Between a push bar and four pawls we need a lever that multiplies a weak push by at least 1.5. Datum is a fixed 2 mm pin. The bar carries a second 2 mm pin, parallel to it, 7.7 mm behind and 1.25 mm above, and moves it straight down by 2.5 mm. The pawls' humps, each 2.5 mm wide, are 4.7 mm behind the fixed pin and 1.45 mm below it. They lie side by side within a room 22.3 mm wide, and must all go down together, also when the bar is pressed at one end. Together they resist with about 8 N in use and 26 N at proof load. It is greased, and gets damp. 200 a year.

The ratio comes from the layout: the push acts at 7.75 mm and the humps lie about 4.8 mm from the fixed pin, which gives 1.6.

The lever is a plain bar with round ends, 4 mm thick and 21.9 mm wide, so it fills the room but for 0.2 mm a side. That width lets it reach all four humps, and with both pins running right through, a push at one end can't tilt it far.

The second pin moves in a straight line, not an arc, so its distance from the fixed pin varies between 7.70 and 7.80 mm. I set the holes 7.75 apart and make them 2.15 mm for 2 mm pins, which takes up the difference without a slot.

It is printed in PETG, standing on end. The layers then run round the holes, where only 0.9 mm of wall is left. The holes are drilled to size from both ends.

The model, in OpenSCAD:

```openscad
// Rocker. Hinged in the housing and to the bar over its whole width, it keeps the bar level wherever that is pressed,
// and bears on all four pawls with about 1.6 times the bar's force.

$fn = 96;

play = 0.2;  // a side, wherever a piece runs in a printed one
pitch = 5.5;
lanes = [for (k = [1.5, 0.5, -0.5, -1.5]) pitch * k];  // one for each pawl; only their number counts here
end_float = 0.3;
room_width = len(lanes) * pitch + end_float;
rocker_length = 7.75;
rocker_thick = 4;
rocker_hole = 2.15;

linear_extrude(height = room_width - 2 * play, center = true)
    difference() {
        hull()
            for (x = [0, rocker_length])
                translate([x, 0]) circle(d = rocker_thick);
        for (x = [0, rocker_length])
            translate([x, 0]) circle(d = rocker_hole);
    }
```
